In a neutral terminal with a test disconnect, this conductor takes 16 A from the breaker's 2.5 mm² wire to a sliding fork. Heights are above the rail's face and distances from the rail's axis: the wire comes in 27.3 mm above the axis and is pressed outward with about 11 N, 14.5 mm high, on a face at 29 mm; the clamp spring's heel, a tongue 0.8 × 0.4 mm, pushes back at 20.2 mm and reaches down to a height of 8.2 mm. The fork's two leaves, 2 mm apart when free, bridge from 4.5 to 11.5 mm below the axis and swing away downward, after which 4 mm of air must part this conductor from the next, which starts at 10 mm; the housing leaves a channel 1.1 mm high from 8.95 mm and 4.4 mm deep, and 35,000 are needed a year.

The wire's clamp and the knife's fork need one conductor between them, with a clean break at the fork. Copper strip of 4.25 × 1 mm is punched, bent and tinned. Over its 47 mm it loses 16² × 0.0175 × 0.047/4.25 = 0.05 W.

At one end a tab is turned up as the clamping face. A 1 mm notch takes the spring's heel, which so pushes on copper and not on plastic. There 3.25 mm of width remain, and 11 N, 5 mm higher, cause up to 11 × 5/0.54 = 102 MPa.

At the other end a tongue 2.5 mm wide spreads each leaf of the fork by 0.25 mm. It narrows to 1.5 mm at its tip, less than the free gap, so that the returning fork finds it. The tip ends 6 mm below the axis. The fork thus laps it by 1.5 mm when closed, and 4 mm of air remain when open.

The part in OpenSCAD (millimetres):

```openscad
// Upper fork bar.

$fn = 96;

SIDES = [1, -1];
ENTRY = 27.3;  // the wire entry's axis
CURRENT_BAR_H = 9.5;
CURRENT_BAR_T = 1;
CURRENT_BAR_Z = [0.1, 4.35];
CLAMP_FACE = 1.7;
CLAMP_TAB_H = 21.5;
CLAMP_T = 0.4;
CLAMP_LOOP = [-6, 22.5];
HEEL_LEAN = 4;
CLAMP_R = 4.5 * CLAMP_T;
CLAMP_HEEL = CLAMP_LOOP[0] - CLAMP_R / cos(HEEL_LEAN) + (CLAMP_LOOP[1] - CURRENT_BAR_H - 0.6) * tan(HEEL_LEAN);
BAR_NOTCH = 1;
KNIFE_GAP = [-10, -6];
KNIFE_LAP = 1.5;
KNIFE_TONGUE = 2.5;
KNIFE_PRELOAD = 0.25;
BEND_R = 0.8;  // inside radius
ROOT_R = 0.5;
eps = 0.01;

h = CURRENT_BAR_H;
tip = KNIFE_GAP[1];
root = tip + KNIFE_LAP + 1;
middle = (CURRENT_BAR_Z[0] + CURRENT_BAR_Z[1]) / 2;
heel = CLAMP_HEEL - CLAMP_T / 2;

function polar(radius, angle, about = [0, 0]) = about + radius * [cos(angle), sin(angle)];

function arc(radius, start, end, about) =
    let (steps = ceil($fn * abs(end - start) / 360))
    [for (i = [0 : steps]) polar(radius, start + (end - start) * i / steps, about)];

// Sketch in Z and X, extruded along Y.
module across_h(start, end) {
    translate([0, start, 0])
        rotate([0, -90, -90])
            linear_extrude(end - start)
                children();
}

// The section of the strip, bent up into the clamp's tab.
module strip() {
    face = ENTRY + CLAMP_FACE;
    bend = [face - BEND_R, h + CURRENT_BAR_T / 2 + BEND_R];
    polygon(concat(
        [[tip, h - CURRENT_BAR_T / 2]],
        arc(BEND_R + CURRENT_BAR_T, 270, 360, bend),
        [[face + CURRENT_BAR_T, CLAMP_TAB_H], [face, CLAMP_TAB_H]],
        arc(BEND_R, 360, 270, bend),
        [[tip, h + CURRENT_BAR_T / 2]]
    ));
}

// What is cut away beside the tongue, from its middle outward.
module flank() {
    half = KNIFE_TONGUE / 2;
    polygon(concat(
        [
            [half - 2 * KNIFE_PRELOAD, tip - eps],
            [half - 2 * KNIFE_PRELOAD, tip],
            [half, tip + 0.7]
        ],
        arc(ROOT_R, 180, 90, [half + ROOT_R, root - ROOT_R]),
        [[2 * half, root], [2 * half, tip - eps]]
    ));
}

difference() {
    translate([0, 0, CURRENT_BAR_Z[0]])
        linear_extrude(CURRENT_BAR_Z[1] - CURRENT_BAR_Z[0])
            strip();

    across_h(h - 1, h + 1) {
        translate([CURRENT_BAR_Z[1] - BAR_NOTCH, ENTRY + heel])
            square([2 * BAR_NOTCH, BAR_NOTCH]);
        for (side = SIDES)
            translate([middle, 0])
                scale([side, 1])
                    flank();
    }
}
```
